Between the palm and each finger of a prosthetic hand sits a short link with two parallel pins, so that a muscle above it bends in a wide arc. Design that link; 80 are needed a year.

Datum: first pin's axis; x toward the second pin, z toward the muscle.

- Pins: 2.5 x 17 mm, 8 mm apart, fixed in the link by a knurled end, 1.5 mm long and 2.58 mm across; they must be removable.
- On each pin runs a lug of 3 mm radius, 12 mm wide. Straight, each lug's side offers a flat face 2 mm inward of its pin, from 3.8 mm above it. Two heels under each lug, 4.5 mm wide and starting 1.2 mm from the middle, reach 4.2 mm from the pin; their faces lie 74° below the lug's axis.
- Travel: 0 to 49° on each pin, both ends stopped by this part.
- Muscle: 9 mm thick, its axis at z 12.
- Room: 3.8 mm round each pin, 18.8 mm wide; between the lugs' flat faces, 12.8 mm wide and up to the muscle.
- Load: 0.44 N m from any side.

Both lugs need a fork, and both directions need a stop, so the link becomes an H: two cheeks joined by a web.

It is 18 mm wide with 12.3 mm between the cheeks, which leaves each 2.85 mm thick. The eyes' clearance of 3.25 mm leaves a web of 1.5 mm at pin height. Above it a horn 4 mm thick and 10.4 mm wide rises to z 6.6, just short of the muscle's underside at 7.5. With the finger straight, the two faces press on it from both sides, so it is squeezed and not bent.

Under the web, faces slope 25° from each pin. A heel at 74° meets them flat after 49°.

The part is printed solid in ABS and its pin seats are drilled 17 mm deep, so they end 1 mm inside the far flank. A 1 mm hole behind each lets a punch drive the pin out.

The model, in build123d:

```python
"""Knuckle link. The waisted, H-shaped link of a knuckle; origin on its first pin."""

import math
from collections import namedtuple
from build123d import *

GAP = 0.3  # between printed faces that move
Joint = namedtuple("Joint", "pitch radius width lug_radius lug_width drop past shut pin")
Pin = namedtuple("Pin", "d length")
KNUCKLE = Joint(8, 3.5, 18, 3, 12, 12, 0, 49, Pin(2.5, 17))
END_JOINT = Joint(8, 2, 10.4, 2, 6, 6.5, 3, 25, Pin(1.2, 10))
THUMB_KNUCKLE = Joint(6.5, 3.5, 15.2, 2.5, 9, 7.2, 1, 22.5, Pin(2, 14))
TUCKED = (END_JOINT, THUMB_KNUCKLE)  # the hand's other links that are lugs themselves; this one isn't
KNOCK_OUT = 1
LEAD_IN = 0.3
EYE_PLAY, SPOT_FACE = 0.25, 1.2  # the room round a lug's eye; by so much a spot face is wider than its pin
SEAT_RUN_OUT = 1.8  # only for an end joint, whose seat runs on past its pin
HORN_SEAT, HORN_TOP, HORN_WIDTH = 2, 6.6, 10.4  # from a pin on to the butting face; above the pins
HEEL_ANGLE = 74
HEEL_WIDTH = 4.5
WAIST_R = 7  # the knuckle's link narrows between its pins


def outline(corners):
    """A flat face through corners (x, y, radius)."""
    points, edges, ends = [Vector(c[0], c[1]) for c in corners], [], []
    for k, corner in enumerate(corners):
        here, radius = points[k], corner[2]
        back, on = (points[k - 1] - here).normalized(), (points[(k + 1) % len(points)] - here).normalized()
        half = math.acos(back.dot(on)) / 2
        reach = radius / math.tan(half)
        ends.append((here + back * reach, here + on * reach))
        if k:
            edges.append(Edge.make_line(ends[-2][1], ends[-1][0]))
        if radius:
            edges.append(Edge.make_three_point_arc(ends[-1][0], here + (back + on).normalized() * radius * (1 / math.sin(half) - 1), ends[-1][1]))
    return Face(Wire([*edges, Edge.make_line(ends[-1][1], ends[0][0])]))


def across(corners, y0=-50, y1=50):
    """An outline in x and z, drawn out from y0 to y1."""
    return Solid.extrude(Plane.XZ.offset(-y0) * outline(corners), (0, y1 - y0, 0))


def block(x0, x1, y0, y1, z0, z1):
    return Solid.make_box(x1 - x0, y1 - y0, z1 - z0, Plane.XY.shift_origin((x0, y0, 0)).offset(z0))


def rod(d, a, b):
    """A cylinder from a to b."""
    way = Vector(b) - Vector(a)
    return Solid.make_cylinder(d / 2, way.length, Plane(a, z_dir=way))


def bore(d, z0, z1):
    return rod(d, (0, 0, z0), (0, 0, z1))


ALONG_Y = Rot(-90, 0, 0)


def at_heels(corners, play=0.0):
    """An outline in x and z, drawn out over each of a knuckle lug's two heels."""
    outer = KNUCKLE.lug_width / 2 - LEAD_IN
    return [across(corners, side * (outer - HEEL_WIDTH - play), side * (outer + play)) for side in (1, -1)]


def lead_in(d, size=LEAD_IN):
    """The chamfer of a bore that opens upward at the origin."""
    return Pos(0, 0, -size) * Solid.make_cone(d / 2, d / 2 + size + 0.1, size + 0.1)


def pin_seat(joint):
    """A pin's seat in two cheeks, about the y axis. This link's is blind; an end joint's runs on past its pin."""
    d, deep = joint.pin.d, joint.pin.length + SEAT_RUN_OUT * (joint == END_JOINT)
    mouth = bore(d + SPOT_FACE, 0, 5) if joint in TUCKED else bore(d, 0, 1)
    return Pos(0, joint.width / 2, 0) * ALONG_Y * (bore(d, -deep, 0) + lead_in(d) + mouth)


joint = KNUCKLE
middle, r, eye = joint.pitch / 2, joint.radius, joint.lug_radius + EYE_PLAY
high, ridge = math.sqrt((r + WAIST_R) ** 2 - middle ** 2), -middle * math.tan(math.radians(HEEL_ANGLE - joint.shut))
with BuildPart() as horn:
    add(block(HORN_SEAT, joint.pitch - HORN_SEAT, -HORN_WIDTH / 2, HORN_WIDTH / 2, 1, HORN_TOP))
    fillet(horn.edges().filter_by(Axis.X).group_by(Axis.Z)[-1], 1)
with BuildPart() as link:
    with BuildSketch(Plane.XZ):
        Polygon((0, 0), (middle, -high), (joint.pitch, 0), (middle, high), align=None)
        with Locations((0, 0), (joint.pitch, 0)):
            Circle(r)
        with Locations((middle, high), (middle, -high)):
            Circle(WAIST_R, mode=Mode.SUBTRACT)
    extrude(amount=joint.width / 2, both=True)
    fillet(link.faces().filter_by(Plane.XZ).edges(), r / 2)
    add(horn.part)
    with BuildSketch(Plane.XZ):  # the forks
        with Locations((0, 0), (joint.pitch, 0)):
            Circle(eye)
        with Locations((0.8 * joint.lug_radius - 5, -5), (joint.pitch - 0.8 * joint.lug_radius + 5, -5)):
            Rectangle(10, 10)
        with Locations((-5, 0), (joint.pitch + 5, 0)):
            Rectangle(10 + 2 * HORN_SEAT - 0.6, 2 * r + 1)
    extrude(amount=(joint.lug_width + GAP) / 2, both=True, mode=Mode.SUBTRACT)
    add(at_heels(((0, 0, 0), (middle, ridge, 0), (joint.pitch, 0, 0), (joint.pitch, -5, 0), (0, -5, 0)), GAP / 2), mode=Mode.SUBTRACT)
    for x in (0, joint.pitch):
        add([Pos(x, 0, 0) * pin_seat(joint), Pos(x, 0, 0) * ALONG_Y * bore(KNOCK_OUT, -joint.width, 0)], mode=Mode.SUBTRACT)

result = link.part
```
